The neck carries a robot's hand. Datum: where roll and tilt axes cross.

- Roll reducer, 315 mm behind: face 156 across, 90 mm spigot 4 long, twenty M8 screws arriving from the reducer on a 124 circle.
- Tilt reducer, 66 to one side: 100 mm spigot, fourteen M8 threads on a 156 circle at 18° steps, none toward the neck.
- Other side, 72 out: 61914 bearing (100 × 16) behind a 10 mm seal.
- Inside, in oil: mitre gears 74 across; a 44 mm shaft along the roll axis in a 6208 bearing (80 × 18), 74 to 92 behind; a sleeve, 79.8 across, holds its outer ring and reaches back to the roll reducer's spigot.
- Gauge notches, 8 mm: 298 behind at radius 73.5, on the tilt reducer's side; underneath at radius 60, 63 toward the bearing.

The hand tilts ±122.5° and leaves 104 mm for the neck, 60 to 110 behind. Load: 210 kg, 515 mm ahead, with peaks of 2.5 times; 3 kN m of roll torque. 1,500 a year.

Two hollow cylinders cross here, which suits a sand casting in ductile iron: the mould parts through both axes, and one T-shaped core forms the rooms.

The hand leaves 104 mm, so the shank is 100 across. The 6208 needs an 80 mm seat, and behind it the bore is 84. That leaves a wall of 8 mm. It is weakest just before the flare, about 125 mm behind the tilt axis. There the load bends with 210 × 9.81 × 0.64 = 1.32 kN m, 3.3 at peak. On a section of 49,300 mm³ this is 67 MPa, and the roll torque adds 30 MPa of shear. Ductile iron bears that well.

Toward the roll reducer the shank flares to 156 mm and makes room for the threads of its screws. At the tilt reducer a 176 mm flange, 15 mm thick under the screw heads, takes the fourteen screws from behind. The bearing and its seal share one bore, 26 mm deep, on the other side.

CAD program (CadQuery, mm):

```python
"""Wrist neck."""

import math
import cadquery as cq


def down(z, x=0, y=0): return cq.Plane((x, y, z), (1, 0, 0), (0, 0, -1))


def near(y, x=0, z=0): return cq.Plane((x, y, z), (1, 0, 0), (0, -1, 0))


def far(y, x=0, z=0): return cq.Plane((x, y, z), (1, 0, 0), (0, 1, 0))


def rear(x, y=0, z=0): return cq.Plane((x, y, z), (0, 1, 0), (1, 0, 0))


def polar(r, angle, centre=(0, 0)):
    return centre[0] + r * math.cos(math.radians(angle)), centre[1] + r * math.sin(math.radians(angle))


def circle_of(count, r, start=0):
    return tuple(polar(r, start + 360 * k / count) for k in range(count))


PITCH = {8: 1.25}
DRILL_POINT, NOTCH_POINT, LEAD_IN, SEAL_LEAD = 140, 118, 0.5, 1.2
LIGHT_STOCK = 3  # on the wrist's castings
TIGHT = 0.02  # comes off the seat of an outer ring
A4_OUT_BOLTS = circle_of(20, 62, 9)
A5_CASE_BOLTS = circle_of(20, 78, 9)[3:17]  # the neck takes the place of the rest
BEARINGS = {"6208": (40, 80, 18), "61914": (70, 100, 16)}
NECK_MITRE_END = 74  # its longer hub ends at the 6208
FORK_SEAL = (70, 100, 10)
NECK_FACE = 315
NECK_ROOT_D = 156
NECK_FLARE = 0.3
NECK = [(0, 0), (50, 0), (50, 130, 300), (NECK_ROOT_D / 2 - 70 * NECK_FLARE, NECK_FACE - 70, 200), (NECK_ROOT_D / 2 + LIGHT_STOCK * NECK_FLARE, NECK_FACE + LIGHT_STOCK), (0, NECK_FACE + LIGHT_STOCK)]
NECK_THROAT = 104
NECK_ROOM = [(0, 0), (35, 0), (35, NECK_THROAT - 8), (42, NECK_THROAT), (42, 350), (0, 350)]
BARREL_NEAR, BARREL_FAR = -72, 66
KNUCKLE = [(0, BARREL_NEAR - LIGHT_STOCK), (60, BARREL_NEAR - LIGHT_STOCK), (63, BARREL_FAR), (0, BARREL_FAR)]
KNUCKLE_R = 88
KNUCKLE_FLANGE = [(0, 38), (56, 38), (KNUCKLE_R, 42, 2), (KNUCKLE_R, BARREL_FAR + LIGHT_STOCK), (0, BARREL_FAR + LIGHT_STOCK)]
KNUCKLE_ROOM = [(0, -105), (43, -105), (43, -39), (47, -35), (47, 100), (0, 100)]
A5_SCREW_Y, A5_GAUGE_Y, A4_GAUGE_X, A4_GAUGE_R = 51, -63, 298, 73.5

# the seams of the turned bodies lie away from the joint of neck and knuckle
NECK_AXIS = cq.Plane((0, 0, 0), (0, 0, 1), (1, 0, 0))
KNUCKLE_AXIS = cq.Plane((0, 0, 0), (-1, 0, 0), (0, 1, 0))


def outline(points):
    """A sketch through corners (u, v) or (u, v, radius)."""
    sketch = cq.Sketch().polygon([p[:2] for p in (*points, points[0])])
    for p in points:
        if len(p) > 2:
            corner = cq.selectors.NearestToPointSelector((p[0], p[1], 0))
            sketch = sketch.reset().vertices(corner).fillet(p[2])
    return sketch.reset()


def turn(profile, plane=cq.Plane.XY()):
    """Revolves corners (radius, height) about the plane's normal."""
    section = cq.Plane(plane.origin, plane.xDir, plane.yDir * -1)
    return cq.Workplane(section).placeSketch(outline(profile)).revolve(360, (0, 0), (0, 1))


def drill_tip(d, angle=DRILL_POINT):
    return d / 2 / math.tan(math.radians(angle / 2))


def seat(plane, d, depth, chamfer=LEAD_IN):
    """The tool for a bore with a lead-in."""
    r = d / 2
    return turn([(0, -depth), (r, -depth), (r, -chamfer), (r + chamfer, 0), (r + chamfer, 1), (0, 1)], plane)


def notch(plane, d=8, depth=0.2):
    """The cone of a drill's point."""
    return turn([(0, -depth - drill_tip(d, NOTCH_POINT)), (d / 2, -depth), (d / 2, 1), (0, 1)], plane)


def tapped(plane, points, d, depth):
    """The tools for threaded holes, each with its pilot hole."""
    pilot, pilot_depth = d - PITCH[d], depth + 2 * PITCH[d]
    hole = turn([
        (0, -pilot_depth - drill_tip(pilot)),
        (pilot / 2, -pilot_depth),
        (pilot / 2, -depth),
        (d / 2, -depth),
        (d / 2, 1),
        (0, 1),
    ]).val()
    return cq.Workplane(plane).pushPoints(points).eachpoint(lambda loc: hole.moved(loc), useLocalCoordinates=True)


skin = (
    turn(NECK, NECK_AXIS)
    .union(turn(KNUCKLE, KNUCKLE_AXIS))
    .edges("not (%LINE or %CIRCLE)")
    .fillet(8)
    .union(turn(KNUCKLE_FLANGE, KNUCKLE_AXIS))
)

room = turn(NECK_ROOM, rear(0)).union(turn(KNUCKLE_ROOM, KNUCKLE_AXIS))

neck = skin.cut(room)

# flange face, carrier seat and flange threads
neck = (
    neck
    .cut(cq.Workplane(rear(NECK_FACE)).circle((NECK_ROOT_D + 10) / 2).extrude(5))
    .cut(seat(rear(NECK_FACE), 90, 6))
    .cut(tapped(rear(NECK_FACE), A4_OUT_BOLTS, 8, 17))
)

# gear way and bearing seat
neck = (
    neck
    .cut(cq.Workplane(rear(20)).circle(75 / 2).extrude(NECK_THROAT - 20))
    .cut(seat(rear(NECK_THROAT), BEARINGS["6208"][1], NECK_THROAT - NECK_MITRE_END))
)

# A5 face, reducer seat, holes and screw seats
neck = (
    neck
    .cut(cq.Workplane(far(BARREL_FAR)).circle(190 / 2).extrude(5))
    .cut(seat(far(BARREL_FAR), 100, 6))
    .cut(cq.Workplane(far(BARREL_FAR)).pushPoints(A5_CASE_BOLTS).circle(9 / 2).extrude(-(BARREL_FAR - A5_SCREW_Y + 2)))
    .cut(cq.Workplane(near(A5_SCREW_Y)).pushPoints(A5_CASE_BOLTS).circle(14 / 2).extrude(12))
)

# near face and fork bearing seat
neck = (
    neck
    .cut(cq.Workplane(near(BARREL_NEAR)).circle(130 / 2).extrude(5))
    .cut(seat(near(BARREL_NEAR), BEARINGS["61914"][1] - TIGHT, BEARINGS["61914"][2] + FORK_SEAL[2], SEAL_LEAD))
)

# A4 and A5 notches
neck = (
    neck
    .cut(notch(far(A4_GAUGE_R, A4_GAUGE_X)))
    .cut(notch(down(-60, 0, A5_GAUGE_Y)))
)

result = neck
```
